This body holds a worm and its wheel at right angles, in oil, and carries the drive on a carriage. Datum: the wheel's centre, x along the rack, y along the wheel's axis, z up, in mm.

- Each side: a bearing cover in a Ø100 bore, its rim seated at y = 42. A Ø130 ring holds it, flush at y = 55, with eight M5 on Ø116.
- Wheel: Ø99, fitted from the side.
- Worm axis at x = −60: bearings Ø62 from z = 49 up, seal Ø50 × 7 from 41.5, bearing Ø47 from −56 to −42.
- Adapter at z = 75, six M5 on Ø76. Cap Ø69 at z = −67, four M4 on Ø58.
- Carriage: M8 screws, front, underneath or ends.

The pinion pulls with 6.1 kN at y = −130. Losses are 136 W. Length at most 200. Yearly need: 1,500.

The wheel needs a chamber of 104 mm behind bores of 100 mm, so no solid core could be drawn out. I cast A356 in a metal die round a sand core; 1,500 a year pays for the die. Aluminium also carries the heat to the outside.

The sides have cooling fins 2.8 mm thick at the tip, 10.6 mm apart, standing in the direction in which the die opens, with 1° of draft. Machined faces get 2 mm of stock.

The front and rear bores are finished in one set-up, and so are the worm's seats, because the bearings at both ends must share an axis. The wheel passes the side bore with 0.5 mm all round, so the body stays in one piece. All six faces have M8 holes, 13 mm deep in thread. The top has only the two at x = 45, because the Ø92 adapter would overhang a pair at x = −95 by 0.5 mm, and no screw could enter them. The carriage never bolts to the top, so it doesn't miss that pair. The filler plug sits in a well at the worm's end and the drain in a recess underneath.

CAD program (CadQuery, mm):

```python
"""Housing."""

import math
import cadquery as cq


def tan(degrees):
    return math.tan(math.radians(degrees))


CENTRE_DISTANCE = 60
EDGE = 0.5  # lead-in and broken edge
DRILL_POINT = 140
TAP_DRILL = {4: 3.3, 5: 4.2, 6: 5, 8: 6.8, 12: 10.5}
SCREW = 5
SCREW_TAP = (13.7, 15)  # depth of thread, depth of drill
FIXED_BEARING = (25, 62, 17)  # 7305 B, back to back, sealed, in a dry room over the input seal
FLOATING_BEARING = (17, 47, 14)  # 6303, in the oil
INPUT_SEAL = (38, 50, 7)  # in the roof of the oil room, in the worm's spray; the thread passes through it
PLUG = 12
LEFT, RIGHT, HALF_WIDTH, HALF_HEIGHT = -115, 65, 55, 75
WORM_X = -CENTRE_DISTANCE
MAIN_BORE, FLANGE_SEAT, FLANGE_RECESS = 100, 42, 131
BOSS_R, TUBE_R = 64.5, 39
POST_Z = 47
FIN_PITCH, FIN_TIP, FIN_CORNER, END_FIN_CORNER = 10.6, 2.8, 32, 17
SHORT_GROOVES = ((3, -92), (4, -92), (5, -85))  # row, where it begins
RIB_Y, WELL_Y, WELL_Z, WELL_FLOOR = 13, 8, 23, -102
LEDGE_X, LEDGE_Z, LEDGE_THICKNESS = 63, 37, 5
END_LUG, TOP_LUG, LUG_HOLE, LUG_NOTCH = (-105, 37.5), (29, 66), 9, 19
POCKET_Y, POCKET_WIDTH, END_POCKET_FLOOR, TOP_POCKET_FLOOR = 30, 18, -95, 59
MOUNT, MOUNT_TAP = 8, (13, 15.5)
MOUNT_X, MOUNT_Y, MOUNT_Z = (-95, 45), 35, 55
CHAMBER_R, CHAMBER_Y, WORM_ROOM_X, WORM_ROOM_Y, WORM_ROOM_Z = 52, 23, -88, 24, 37
PLUG_FACE, FILL_SEAT, DRAIN_X, DRAIN_SEAT = 19, -100.5, 0, -69
STOCK, DRAFT, SLIDE_DRAFT, CAST_RADIUS = 2, 1, 2, 1.6
FLANGE_CIRCLE = 116
FLANGE_SCREWS = 8
INPUT_SEAL_AT = 41.5
FIXED_AT = 49
CAP_RECESS = 70
CAP_SEAT = -67
CAP_SCREW = 4
CAP_CIRCLE = 58
CAP_SCREWS = 4
CAP_TAP = (9, 11)
NECK_CIRCLE = 76
NECK_SCREWS = 6
NECK_TAP = (11.5, 13.5)


def on_circle(d, count, start=0):
    angles = [math.radians(start + 360 * k / count) for k in range(count)]
    return [(d / 2 * math.cos(a), d / 2 * math.sin(a)) for a in angles]


FLANGE_HOLES = on_circle(FLANGE_CIRCLE, FLANGE_SCREWS)
NECK_HOLES = on_circle(NECK_CIRCLE, NECK_SCREWS, 30)
CAP_HOLES = on_circle(CAP_CIRCLE, CAP_SCREWS, 45)
LUG_HOLES = [(x, side * z) for x, z in (END_LUG, TOP_LUG) for side in (1, -1)]


def cutter(corners):
    """A turned tool from the diameters and heights of its corners."""
    return cq.Workplane("XZ").polyline([(d / 2, z) for d, z in corners]).close().revolve(360, (0, 0, 0), (0, 1, 0))


def tapped(d, thread, depth):
    """A blind tapped hole down from z = 0, with a chamfered mouth."""
    core = TAP_DRILL[d]
    return cutter([(0, 0), (d + 0.6, 0), (d, -0.3), (d, -thread), (core, -thread), (core, -depth), (0, -depth - core / 2 / tan(DRILL_POINT / 2))])


def bored(d, depth, mouth=EDGE):
    """A flat-bottomed bore down from z = 0, with its lead-in."""
    return cutter([(0, 0), (d + 2 * mouth, 0), (d, -mouth), (d, -depth), (0, -depth)])


def drilled(d, depth):
    """A plain hole down from z = 0."""
    return cq.Workplane("XY").circle(d / 2).extrude(-depth)


def placed(tool, plane, points=((0, 0),), depth=0):
    """The tool at each of the points, at a depth below the plane."""
    return cq.Workplane("XY").newObject([tool.val().moved(plane.location * cq.Location((x, y, -depth))) for x, y in points])


def rounded_rects(width, height, radius, centres=((0, 0),)):
    return cq.Sketch().push(list(centres)).rect(width, height).reset().vertices().fillet(radius)


def casting_outline(y, boss=True):
    """The casting seen along the output axis, at y from the parting."""
    lean = y * tan(DRAFT)
    out = STOCK + (HALF_WIDTH + STOCK) * tan(DRAFT) - lean
    post = POST_Z + lean
    outline = (
        cq.Workplane("XZ", origin=(0, -y, 0))
        .moveTo(RIGHT + out, post)
        .lineTo(RIGHT + out, HALF_HEIGHT + out)
        .lineTo(LEFT - out, HALF_HEIGHT + out)
        .lineTo(LEFT - out, -HALF_HEIGHT - out)
        .lineTo(RIGHT + out, -HALF_HEIGHT - out)
        .lineTo(RIGHT + out, -post)
    )
    if boss:
        # the boss runs into the posts with a radius of 2
        r, fillet = BOSS_R - lean, 2
        x, z = math.sqrt((r + fillet) ** 2 - (post - fillet) ** 2), post - fillet
        k = r / (r + fillet)
        outline = (
            outline.lineTo(x, -post)
            .tangentArcPoint((k * x, -k * z), relative=False)
            .threePointArc((r, 0), (k * x, k * z))
            .tangentArcPoint((x, post), relative=False)
        )
    else:
        outline = outline.lineTo(0, -post).lineTo(0, post)
    return outline.close().val()


def rounded_end(radius, z):
    """What the fins between -z and z lose at the corner of the worm's end."""
    x, y = LEFT - STOCK, -HALF_WIDTH - STOCK
    middle = radius * (1 - math.sqrt(0.5))
    return (
        cq.Workplane("XY", origin=(0, 0, -z))
        .moveTo(x - 5, y - 5)
        .lineTo(x + radius, y - 5)
        .lineTo(x + radius, y)
        .threePointArc((x + middle, y + middle), (x, y + radius))
        .lineTo(x - 5, y + radius)
        .close()
        .extrude(2 * z)
    )


def fin_gap(start=None):
    """One gap between two fins: from x = start to the boss, or else round the worm's end as far as the rib."""
    face, width = HALF_WIDTH + STOCK, FIN_PITCH - FIN_TIP + 2 * STOCK * tan(DRAFT)
    left, floor = (start, TUBE_R) if start else (LEFT - 10, RIB_Y)
    profile = rounded_rects(width, -20 - left, 3) if start else cq.Sketch().rect(width, -20 - left)
    gap = cq.Workplane("ZX", origin=((left - 20) / 2, -face, 0)).placeSketch(profile).extrude(face - floor, taper=DRAFT)
    if not start:
        gap = gap.cut(
            cq.Workplane("XY", origin=(WORM_X / 2, 0, -FIN_PITCH))
            .slot2D(CENTRE_DISTANCE + 2 * TUBE_R, 2 * TUBE_R)
            .extrude(2 * FIN_PITCH)
        )
    roots = gap.edges().filter(lambda e: e.BoundingBox().ymin > -TUBE_R - 0.1)
    return roots.filter(lambda e: bool(start) or LEFT - 5 < e.Center().x < -21).fillet(CAST_RADIUS)


def fin_gaps():
    """The gaps between the cooling fins of one side; the topmost runs on under the flange seat."""
    seat = FLANGE_SEAT + STOCK
    long_gap = fin_gap()
    gaps = [long_gap.translate((0, 0, row * FIN_PITCH)).val() for row in range(-2, 3)]
    for row, start in SHORT_GROOVES:
        short_gap = fin_gap(start)
        gaps += [short_gap.translate((0, 0, side * row * FIN_PITCH)).val() for side in (-1, 1)]
    topmost = gaps.pop()
    boss = cq.Workplane("XZ").circle(BOSS_R).extrude(seat, taper=DRAFT)
    return cq.Workplane(obj=cq.Compound.makeCompound(gaps)).cut(boss).union(cq.Workplane(obj=topmost))


def casting_body():
    """The outside of the casting, with its stock, as the two die halves form it."""
    face, seat = HALF_WIDTH + STOCK, FLANGE_SEAT + STOCK
    inner = cq.Solid.makeLoft([casting_outline(0), casting_outline(seat)], True)
    outer = cq.Solid.makeLoft([casting_outline(seat, False), casting_outline(face, False)], True)
    ledges = rounded_rects(20, LEDGE_THICKNESS, 1.5, [(LEDGE_X - 10, side * LEDGE_Z) for side in (1, -1)])
    return (
        cq.Workplane(obj=inner)
        .union(cq.Workplane(obj=outer))
        .cut(fin_gaps())
        .cut(rounded_end(FIN_CORNER, 2 * FIN_PITCH))
        .cut(rounded_end(END_FIN_CORNER, END_LUG[1]))
        .union(cq.Workplane("XZ").placeSketch(ledges).extrude(FLANGE_SEAT - 1, taper=DRAFT))
        .cut(
            cq.Workplane("XZ", origin=(0, -seat, 0))
            .circle(FLANGE_RECESS / 2 - STOCK - 1)
            .extrude(face - seat + 1, taper=-SLIDE_DRAFT)
        )
        .mirror("XZ", union=True)
    )


def end_pockets(reach):
    """The two lug pockets and the filler well in the worm's end, drawn along -x."""
    pockets = (
        cq.Workplane("ZY", origin=(END_POCKET_FLOOR, 0, 0))
        .placeSketch(rounded_rects(POCKET_WIDTH - 1, 2 * POCKET_Y, 2, [(END_LUG[1], 0), (-END_LUG[1], 0)]))
        .extrude(reach + END_POCKET_FLOOR, taper=-SLIDE_DRAFT)
        .faces(">X").edges().fillet(CAST_RADIUS)
    )
    well = (
        cq.Workplane("ZY", origin=(WELL_FLOOR, 0, 0))
        .placeSketch(rounded_rects(2 * WELL_Z - 1, 2 * WELL_Y - 1, 2))
        .extrude(reach + WELL_FLOOR, taper=-SLIDE_DRAFT)
        .faces(">X").edges().fillet(CAST_RADIUS)
    )
    return pockets.union(well)


def top_pocket(reach):
    """The lug pocket in the top, drawn along +z; the bottom has its twin."""
    return (
        cq.Workplane("XY", origin=(TOP_LUG[0], 0, TOP_POCKET_FLOOR))
        .placeSketch(rounded_rects(POCKET_WIDTH, 2 * POCKET_Y - 2, 4))
        .extrude(reach - TOP_POCKET_FLOOR, taper=-SLIDE_DRAFT)
        .faces("<Z").edges().fillet(2)
    )


def oil_room(reach_y, reach_z):
    """The cored inside: wheel chamber, worm chamber and the four rough bores"""
    chamber = cq.Workplane("XZ").circle(CHAMBER_R).extrude(CHAMBER_Y, both=True).faces("|Y").edges().fillet(2.5)
    worm_room = (
        cq.Workplane("XY", origin=(WORM_ROOM_X / 2 - 8, 0, -WORM_ROOM_Z))
        .placeSketch(rounded_rects(-WORM_ROOM_X - 16, 2 * WORM_ROOM_Y, 14))
        .extrude(2 * WORM_ROOM_Z)
        .faces("|Z").edges().fillet(3)
    )
    return (
        chamber.union(worm_room)
        .union(cq.Workplane("XZ").circle(MAIN_BORE / 2 - STOCK).extrude(reach_y, both=True))
        .union(cq.Workplane("XY", origin=(WORM_X, 0, -reach_z)).circle(FLOATING_BEARING[1] / 2 - STOCK).extrude(2 * reach_z))
    )


top, bottom = cq.Plane((0, 0, HALF_HEIGHT), (1, 0, 0), (0, 0, 1)), cq.Plane((0, 0, -HALF_HEIGHT), (1, 0, 0), (0, 0, -1))
left, right = cq.Plane((LEFT, 0, 0), (0, -1, 0), (-1, 0, 0)), cq.Plane((RIGHT, 0, 0), (0, 1, 0), (1, 0, 0))
mount, screw_hole, sunk = tapped(MOUNT, *MOUNT_TAP), tapped(SCREW, *SCREW_TAP), HALF_WIDTH - FLANGE_SEAT

pocket = top_pocket(HALF_HEIGHT + 10)
housing = (
    casting_body()
    .cut(end_pockets(10 - LEFT))
    .cut(oil_room(HALF_WIDTH + 10, HALF_HEIGHT + 10))
    .cut(pocket)
    .cut(pocket.mirror("XY"))
    .intersect(cq.Workplane("XY", origin=((LEFT + RIGHT) / 2, 0, 0)).box(RIGHT - LEFT, 2 * HALF_WIDTH, 2 * HALF_HEIGHT))
)

# Front and back: flange seats, lug notches, mounting holes
for way in (-1, 1):
    side = cq.Plane((0, way * HALF_WIDTH, 0), (1, 0, 0), (0, way, 0))
    housing = (
        housing.cut(cq.Workplane(side).circle(FLANGE_RECESS / 2).extrude(-sunk))
        .cut(
            cq.Workplane(side)
            .pushPoints([(END_LUG[0] - 10, END_LUG[1]), (END_LUG[0] - 10, -END_LUG[1])])
            .slot2D(20 + LUG_NOTCH, LUG_NOTCH)
            .extrude(-sunk)
        )
        .cut(
            cq.Workplane(side)
            .pushPoints([(TOP_LUG[0], TOP_LUG[1]), (TOP_LUG[0], -TOP_LUG[1])])
            .rect(LUG_NOTCH, 40)
            .extrude(-sunk)
        )
        .cut(placed(bored(MAIN_BORE, FLANGE_SEAT, 1), side, depth=sunk))
        .cut(placed(screw_hole, side, FLANGE_HOLES, sunk))
        .cut(placed(drilled(LUG_HOLE, FLANGE_SEAT - POCKET_Y + 5), side, LUG_HOLES, sunk))
        .cut(placed(mount, side, [(x, z) for x in MOUNT_X for z in (MOUNT_Z, -MOUNT_Z)]))
    )
housing = housing.cut(placed(mount, top, [(MOUNT_X[1], MOUNT_Y), (MOUNT_X[1], -MOUNT_Y)]))  # the adapter would overhang a pair at MOUNT_X[0]
housing = housing.cut(placed(mount, bottom, [(x, y) for x in MOUNT_X for y in (MOUNT_Y, -MOUNT_Y)]))
for end in (left, right):
    housing = housing.cut(placed(mount, end, [(y, z) for y in (MOUNT_Y, -MOUNT_Y) for z in (MOUNT_Z, -MOUNT_Z)]))

# Top: seats of the fixed bearings and of the input seal, screws of the neck
neck = cq.Plane((WORM_X, 0, HALF_HEIGHT), (1, 0, 0), (0, 0, 1))
housing = (
    housing.cut(placed(bored(FIXED_BEARING[1], HALF_HEIGHT - FIXED_AT), neck))
    .cut(placed(bored(INPUT_SEAL[1], FIXED_AT - INPUT_SEAL_AT), neck, depth=HALF_HEIGHT - FIXED_AT))
    .cut(placed(drilled(FLOATING_BEARING[1], HALF_HEIGHT - WORM_ROOM_Z + 5), neck))
    .cut(placed(tapped(SCREW, *NECK_TAP), neck, NECK_HOLES))
)

# Bottom: end cap, seat of the floating bearing
cap = cq.Plane((WORM_X, 0, -HALF_HEIGHT), (1, 0, 0), (0, 0, -1))
housing = (
    housing.cut(placed(drilled(CAP_RECESS, HALF_HEIGHT + CAP_SEAT), cap))
    .cut(placed(bored(FLOATING_BEARING[1], -CAP_SEAT - WORM_ROOM_Z + 5, 1), cap, depth=HALF_HEIGHT + CAP_SEAT))
    .cut(placed(tapped(CAP_SCREW, *CAP_TAP), cap, CAP_HOLES, HALF_HEIGHT + CAP_SEAT))
)

# Filler in the well, drain underneath
drain = cq.Plane((DRAIN_X, 0, -HALF_HEIGHT), (1, 0, 0), (0, 0, -1))
for place, seat, wall in ((left, FILL_SEAT - LEFT, WORM_ROOM_X - FILL_SEAT), (drain, HALF_HEIGHT + DRAIN_SEAT, -DRAIN_SEAT - CHAMBER_R)):
    housing = housing.cut(placed(drilled(PLUG_FACE, seat), place)).cut(placed(bored(PLUG, wall + 2, 0.3), place, depth=seat))

result = housing
```
